Six wheels of a pipe robot are linked by gears, three on the wheel axles of each side with idlers between them; this is the gear on the axle. It sits on a 12 mm shaft with a 4 x 4 x 8 key that stands 1.5 mm out, between a bearing's inner ring, 14.9 mm across, and a shaft collar 9 mm away. The neighbouring idlers have 44 teeth of module 1.25, are 7 mm wide, and lie 55 mm off. The greased case is 8.5 mm deep, from a floor level with that ring's face, and 59 mm across at each gear. The idlers' teeth run midway in its depth, and its cover has a 28 mm bore round the collar. Peak torque is 6 N m and top speed 46 rpm, in both directions. Yearly need: 1,200.

All wheels must turn alike, so all six axle gears have the same number of teeth. At 55 mm from an idler with 44 teeth of module 1.25, that number is 44 too: a 55 mm pitch circle and 57.5 outside, with 0.75 mm to the case all round.

At 6 N m the tooth force is 218 N. On a 7 mm face that is about 64 MPa at the root, which 42CrMo4 bears with a wide margin for shocks. The blank is turned and the teeth are hobbed. They are cut 0.125 mm thin, so the train doesn't bind when centres vary.

Short hubs of 14.8 mm diameter stand out on both sides. They touch only the bearing's inner ring and the collar, and keep the teeth at least 0.55 mm off the case. Over the hubs the gear is 8.8 long in the 9 mm gap, which leaves 0.2 of end float. The 1.8 mm deep keyway cuts through these thin hubs; the key bears in the full body between them.

The model, in build123d:

```python
"""Axle gear. z runs along the shaft, outward from the robot's centre plane: the bearing's inner ring ends at z = 31.5, and the collar begins at 40.5."""

import math
from build123d import *

LEAD_IN = 0.4
CASE_Y = 31.5
INNER_BEARING = (12, 21, 5)
COLLAR_Y = 40.5
AXLE_D = INNER_BEARING[0]
AXLE_FLOAT = 0.2
AXLE_KEY = (4, 8, 2.5, 1.8)
GEAR_M, GEAR_Z, GEAR_FACE, GEAR_HUB_D = 1.25, 44, (32.25, 39.25), 14.8
BACKLASH = 0.1  # of the module, on each gear


def polar(r, angle):
    return r * math.cos(math.radians(angle)), r * math.sin(math.radians(angle))


def chamfered(corners):
    """A closed outline of (r, z); a third number chamfers that corner."""
    points = []
    for before, corner, after in zip(corners[-1:] + corners[:-1], corners, corners[1:] + corners[:1]):
        for other in (before, after) if len(corner) > 2 else ():
            share = corner[2] / math.dist(corner[:2], other[:2])
            points.append(tuple(a + (b - a) * share for a, b in zip(corner[:2], other[:2])))
        points += [corner] if len(corner) == 2 else []
    return points


def half_section(corners):
    """The face that is revolved about z."""
    return Face(Wire.make_polygon([(r, 0, z) for r, z in chamfered(corners)]))


def cutter(*corners):
    """A hole's shape, with its mouth at z = 0, from the mouth down; it reaches 30 above."""
    return Solid.revolve(half_section([(0, 30), (corners[0][0], 30), *corners]), 360, Axis.Z)


def seat(d, depth, lead=LEAD_IN):
    return [(d / 2 + lead, 0), (d / 2, -lead), (d / 2, -depth), (0, -depth)]


def holes(plane, points, corners, open_above=False):
    """Cuts a hole at each point of the plane, against its normal; open_above clears the way down to it."""
    tool = cutter(*corners) if open_above else Solid.revolve(half_section([(0, 0), *corners]), 360, Axis.Z)
    add([plane.location * Pos(*p) * tool for p in points], mode=Mode.SUBTRACT)


def prism(sketch, z0, z1, plane=Plane.XY, mode=Mode.ADD):
    """Extrudes a sketch between two heights above the plane."""
    extrude((plane.offset(z0).location * sketch).faces(), amount=z1 - z0, dir=plane.z_dir, mode=mode)


def pocket(sketch, z0, z1, plane=Plane.XY):
    prism(sketch, z0, z1, plane, Mode.SUBTRACT)


def disc(d, at=(0, 0)):
    with BuildSketch() as round_face:
        with Locations(at):
            Circle(d / 2)
    return round_face.sketch


def underside(z):
    """A plane that looks down, with x as it is: its y is -y."""
    return Plane((0, 0, z), x_dir=(1, 0, 0), z_dir=(0, 0, -1))


def tooth_flank(m, teeth, thin):
    """(radius, angle from the tooth's middle) up one involute flank, 20 degrees."""
    pitch = m * teeth / 2
    base, root, tip = pitch * math.cos(math.radians(20)), pitch - 1.25 * m, pitch + m
    involute = lambda r: math.tan(math.acos(min(base / r, 1))) - math.acos(min(base / r, 1))
    low = max(base, root)
    radii = [root] * (root < low) + [low + (tip - low) * (k / 4) ** 1.5 for k in range(5)]
    return [(r, math.degrees((math.pi * m / 2 - thin) / (2 * pitch) + involute(pitch) - involute(r))) for r in radii]


def gear_face(m, teeth):
    """A spur gear's outline, with a tooth on +x."""
    flank, step, edges = tooth_flank(m, teeth, BACKLASH * m), 360 / teeth, []
    for middle in (k * step for k in range(teeth)):
        up, down = ([Vector(*polar(r, middle + way * a)) for r, a in flank] for way in (-1, 1))
        for side in (up, down):
            edges += [Edge.make_spline(side[-5:])] + [Edge.make_line(*side[:2])] * (len(side) > 5)
        edges.append(Edge.make_three_point_arc(up[-1], polar(flank[-1][0], middle), down[-1]))
        edges.append(Edge.make_three_point_arc(down[0], polar(flank[0][0], middle + step / 2), polar(flank[0][0], middle + step - flank[0][1])))
    return Face(Wire.combine(edges)[0])


def hub_keyway(d, key):
    """DIN 6885, toward +x."""
    with BuildSketch() as way:
        Rectangle(d / 2 + key[3], key[0], align=(Align.MIN, Align.CENTER))
    return way.sketch


AXLE_GEAR = (AXLE_D + 0.02, GEAR_HUB_D, (CASE_Y + AXLE_FLOAT, COLLAR_Y), GEAR_M, GEAR_Z, GEAR_FACE)


def toothed(bore, hub_d, hub, m, teeth, face):
    with BuildPart() as gear:
        extrude(Pos(Z=face[0]) * gear_face(m, teeth), amount=face[1] - face[0], dir=(0, 0, 1))
        prism(disc(hub_d), *hub)
        holes(Plane.XY.offset(hub[1]), [(0, 0)], seat(bore, hub[1] - hub[0], 0.3))
        holes(underside(hub[0]), [(0, 0)], seat(bore, 1, 0.3))
    return gear.part


with BuildPart() as gear:
    add(toothed(*AXLE_GEAR))
    pocket(hub_keyway(AXLE_D, AXLE_KEY), CASE_Y, COLLAR_Y)

result = gear.part
```
